This shaft drives the focus of a stereo microscope by hand. It turns, and a brass rack rises with the 28 N microscope over 35 mm.

All x are from the middle of the rack, along the shaft. The rack is 8 mm wide, module 0.4, 20 degree teeth, with its pitch line 3.4 mm from the shaft's axis. Two bushes with 5 mm bores support the shaft from x = 25 to 42 on each side. They are fitted after it: the shaft goes in sideways through an 8 mm bore.

The right knob starts at x = 42 and has a 19 mm deep bore with a set screw at x = 50. The left one covers x = -42.5 to -52.5, with its set screw at x = -48. With friction, turning takes up to 0.27 N m. Indoors, lightly greased; 20 a year.

A pitch radius of 3.4 mm at module 0.4 means 2 x 3.4 / 0.4 = 17 teeth, and one turn moves the rack 21.4 mm. The tips measure 7.6 mm and pass the 8 mm bore, so shaft and teeth can be one piece with no pinned gear.

I turn it from C45 steel and hob the teeth. The toothed part is 10 mm wide, 1 mm more than the rack on each side, so a small offset costs no contact. Backlash is 0.04 mm. The root stays thicker than the shaft, so the hob runs out clear of the journals.

The journals are 4.96 mm, for 0.04 mm of play in the bushes. At 0.27 N m they carry 16 x 270 / (π x 4.96³) = 11 MPa in torsion. The right end stops at x = 56 and the left at -52, inside the knobs. Each has a flat 9 mm long and 0.5 mm deep, so the set screws cannot slip or raise a burr on the round. The steel is blackened.

The model, in FreeCAD:

```python
"""Pinion. The shaft lies along Z: Z here is the brief's x, from the middle of the rack, with the right end at +Z."""

import math
import FreeCAD as App
import Part
from FreeCAD import Vector

SIDES = (1, -1)
LEAD = 0.4  # lead-in of bores and shaft ends
PLAY = 0.04
FOCUS_W = 82
MODULE = 0.4
TEETH = 17
PINION_SHAFT = 5


def block(x, y, z):
    corner = Vector(min(x), min(y), min(z))
    return Part.makeBox(abs(x[1] - x[0]), abs(y[1] - y[0]), abs(z[1] - z[0]), corner)


def turn(*corners):
    """A half section (radius, height), revolved about Z."""
    points = [Vector(x, 0, z) for x, z in corners]
    face = Part.Face(Part.makePolygon(points + points[:1]))
    return face.revolve(Vector(0, 0, 0), Vector(0, 0, 1), 360)


BACKLASH, PINION_FACE = 0.04, 10
toothed = True

shaft, right, left, r = (PINION_SHAFT - PLAY) / 2, FOCUS_W / 2 + 15, FOCUS_W / 2 + 11, MODULE * TEETH / 2
tip, root, base, half = r + MODULE, r - 1.25 * MODULE, r * math.cos(math.radians(20)), PINION_FACE / 2


def flank(radius, side):
    roll = math.acos(min(base / radius, 1))
    angle = (math.pi * MODULE / 2 + BACKLASH) / (2 * r) + math.tan(roll) - roll - math.tan(math.radians(20)) + math.radians(20)
    return Vector(radius * math.cos(angle), side * radius * math.sin(angle), -half)


p = turn(
    (0, -left), (shaft - LEAD, -left), (shaft, -left + LEAD), (shaft, -half), (tip, -half),
    (tip, half), (shaft, half), (shaft, right - LEAD), (shaft - LEAD, right), (0, right),
)
for s, end in zip(SIDES, (right, left)):
    p = p.cut(block((-shaft - 1, 0.5 - shaft), (-PINION_SHAFT / 2, PINION_SHAFT / 2), (s * (end - 9), s * end)))

if toothed:
    gap = Part.Wire([
        Part.LineSegment(flank(root, 1), flank(base, 1)).toShape(),
        Part.Arc(flank(base, 1), flank(r + 0.1, 1), flank(tip + 0.1, 1)).toShape(),
        Part.LineSegment(flank(tip + 0.1, 1), flank(tip + 0.1, -1)).toShape(),
        Part.Arc(flank(tip + 0.1, -1), flank(r + 0.1, -1), flank(base, -1)).toShape(),
        Part.LineSegment(flank(base, -1), flank(root, -1)).toShape(),
        Part.LineSegment(flank(root, -1), flank(root, 1)).toShape(),
    ])
    gap = Part.Face(gap).extrude(Vector(0, 0, PINION_FACE))
    p = p.cut([gap.rotated(Vector(0, 0, 0), Vector(0, 0, 1), 270 + i * 360 / TEETH) for i in range(TEETH)])

result = p.removeSplitter()
Part.show(result)
```
